Design the return spring that opens a middle joint of a prosthetic digit after a cord has closed it through 90°. At the open stop it must still hold 14 N mm: the cord's lever there is 4.2 mm, and this joint has to start moving only after its neighbour, which starts at up to 2.7 N of cord. The spring sits round a 5.5 mm sleeve on the hinge axis, in a slot 6.4 mm wide with 4.1 mm of radius round the axis. Its two ends push against flat roofs 3.75 mm above the axis, in pockets that reach 8 mm to either side. Fifty a year are needed, for dry daily use.

The joint turns about the sleeve, so a torsion spring coiled on it needs no other room. At the open stop it has seven turns of 0.7 mm spring wire on a 6.8 mm mean diameter, which give about 0.28 N mm a degree. A preload of 49° makes the 14 N mm, which is 3.3 N of cord and safely above the neighbour's 2.7 N.

The program draws the spring free, as it is to be made: 6.86 turns on a 6.93 mm mean diameter, with its legs at 131° to each other. The pocket roofs press them into line at the open stop, and that winds in the 49°. Made with its legs already in line, on seven turns of 6.8 mm, it would hold nothing there, 14 N mm too little.

With the joint shut the spring is wound by 139° and holds 39 N mm. That is 32 × 39 / (π × 0.7³) = 1,160 MPa, or about 1,250 with the coil's curvature: high, but usual for hard-drawn wire this thin.

Free, the coil is 7.6 mm outside and 5.6 mm long. At the open stop it is 7.5 mm outside and 5.7 mm long, and it lengthens slightly as it winds up; the slot still leaves about half a millimetre beside it. The legs follow the coil's slope, so the spring measures 6.1 mm over their tips at the open stop, and 6.3 mm with the joint shut: there the slot leaves only 0.1 mm. Closing tightens the coil, and it stays clear of the sleeve. Both legs are straight, 7 mm long and tangent to the coil, so they lie flat against the pocket roofs.

CAD program (CadQuery, mm):

```python
"""Middle joint spring, drawn free, as it is to be made. The pocket roofs lie toward +x; at the open stop they press its legs into line."""

import cadquery as cq

# coil radius and turns at the open stop, preload in degrees, and the width of its slot
SPRINGS = {"Knuckle": (3.9, 6, 38, 5.7, "Wide"), "Little knuckle": (3.4, 7, 32, 6.4, "Narrow"), "Middle joint": (3.4, 7, 49, 6.4, "Narrow")}
WIRE_D, COIL_PITCH, LEG = 0.7, 0.71, 7


def spring_path(kind):
    """Coiled about z, without its preload; flexing the joint winds it tighter."""
    open_r, open_coils, preload = SPRINGS[kind][:3]
    coils = open_coils - preload / 360
    r = open_r * open_coils / coils  # the same wire on fewer turns
    length = coils * COIL_PITCH
    coil = cq.Wire.makeHelix(COIL_PITCH, length, r, center=cq.Vector(0, 0, -length / 2)).Edges()[0]
    start, end = coil.positionAt(0), coil.positionAt(1)
    return cq.Wire.assembleEdges([
        cq.Edge.makeLine(start - coil.tangentAt(0) * LEG, start),
        coil,
        cq.Edge.makeLine(end, end + coil.tangentAt(1) * LEG),
    ])


kind = "Middle joint"

path = spring_path(kind)
spring = (
    cq.Workplane(cq.Plane(origin=path.positionAt(0), normal=path.tangentAt(0)))
    .circle(WIRE_D / 2)
    .sweep(path, isFrenet=True, transition="transformed")
)

result = spring
```
